- Left wall of a bench chiller: air inlet, and one of two lifting points.
- Positions are y from the front face and z from the bench, in mm.
- The case is 420 deep. Its front is upright to z 288, then slopes back at 30°. The floor's underside is at z 10, the roof's at z 389.
- Folded lips behind offer M4 threads at 33/19, 226/19, 410/19, 410/270, 410/330, 10/32, 10/243, 154/359, 183/352 and 381/189.
- The top cover laps outside, with M4 holes at 226/378 and 410/378.
- Two 120 fans behind, centred at 219/114 and 341/114, draw 6.2 m³/min.
- A 280 x 140 dust filter with a magnetic frame covers the inlet, centred at 280/114.
- A snap-in handle, body 101.7 x 21.7, sits at 280/352 and takes half of 21 kg.
- A 12 mm test finger must not enter. The wall is earthed through a pressed-in M4 stud at 135/310, which points inward and takes a 4 mm hole.
- Make 1,500 yearly.

The filter holds by magnets, so the wall must be steel. I use 1 mm DC01, punched and powder coated with the earth point masked. It stays flat: the lips behind it and the cover's lip outside already support its edges, and a flat sheet needs no press brake.

The inlet is 31 x 4 slots of 6 x 26. A 12 mm finger cannot pass a 6 mm slot. The open area is 124 x 156 = 19,300 mm², so 0.103 m³/s enters at 5.3 m/s. The field measures 246 x 114.5 and lies wholly under the filter.

The handle's 102 x 22 opening carries 10.5 kg, or 103 N. Ten screws join the sheet to the lips, about 10 N each on average.

Two 5.4 holes near the top edge take pressed-in nuts for the cover, so the cover comes off while this wall stays on. The top edge stops at z 388, 1 mm under the roof, to stay clear of the cover's inner bend.

The model, in FreeCAD:

```python
"""Left side. The air inlet"""

import math
import FreeCAD as App
import Part
from FreeCAD import Vector

DEPTH, BOTTOM, TOP = 420, 10, 390
SHOULDER = 288
SLOPE = 30
SKIN = 1
TAN = math.tan(math.radians(SLOPE))
M4 = 4
M4_CLEAR = 4.5
NUT_HOLE = 5.4
BASE_SCREWS = [(33, 19), (226, 19), (410, 19)]  # y, z
REAR_SCREWS = [(410, 270), (410, 330)]
FRAME_SCREWS = [(10, 32), (10, 243), (154, 359), (183, 352)]
COVER_SCREWS = [(226, 378), (410, 378)]
SLOT_W, SLOT_L, SLOT_PITCH, ROW_PITCH, CORE_SLOTS = 6, 26, 8, 29.5, (31, 4)
HANDLE = (280, 352)
HANDLE_CUT = (102, 22)
CORE_Y = 280
CORE_Z = 114
DUCT_TOP = 180
STAY = (381, DUCT_TOP + 9)
STUDS = [(135, 310)]


def holes(places, d):
    return [Part.makeCylinder(d / 2, SKIN, Vector(x, y, 0)) for x, y in places]


def window(x, y, width, length):
    """A rectangular cutter centred on x, y."""
    return Part.makeBox(width, length, SKIN, Vector(x - width / 2, y - length / 2, 0))


def slots(x, y, columns, rows):
    return [window(x + (i - (columns - 1) / 2) * SLOT_PITCH, y + (j - (rows - 1) / 2) * ROW_PITCH, SLOT_W, SLOT_L)
            for i in range(columns) for j in range(rows)]


def side_sheet():
    """The outline with the handle's opening and the screw holes. It lies flat, outer face on z = 0; x is the brief's y, and y is its z."""
    top = TOP - 2 * SKIN
    outline = [(0, BOTTOM), (DEPTH, BOTTOM), (DEPTH, top), ((top - SHOULDER) / TAN, top), (0, SHOULDER), (0, BOTTOM)]
    sheet = Part.Face(Part.makePolygon([Vector(x, y, 0) for x, y in outline])).extrude(Vector(0, 0, SKIN))
    return sheet.cut([window(*HANDLE, *HANDLE_CUT)] + holes(BASE_SCREWS + REAR_SCREWS + FRAME_SCREWS, M4_CLEAR))


side = side_sheet()
side = side.cut(holes(COVER_SCREWS, NUT_HOLE) + holes(STUDS, M4) + holes([STAY], M4_CLEAR))
side = side.cut(slots(CORE_Y, CORE_Z, *CORE_SLOTS))

result = side
Part.show(result)
```
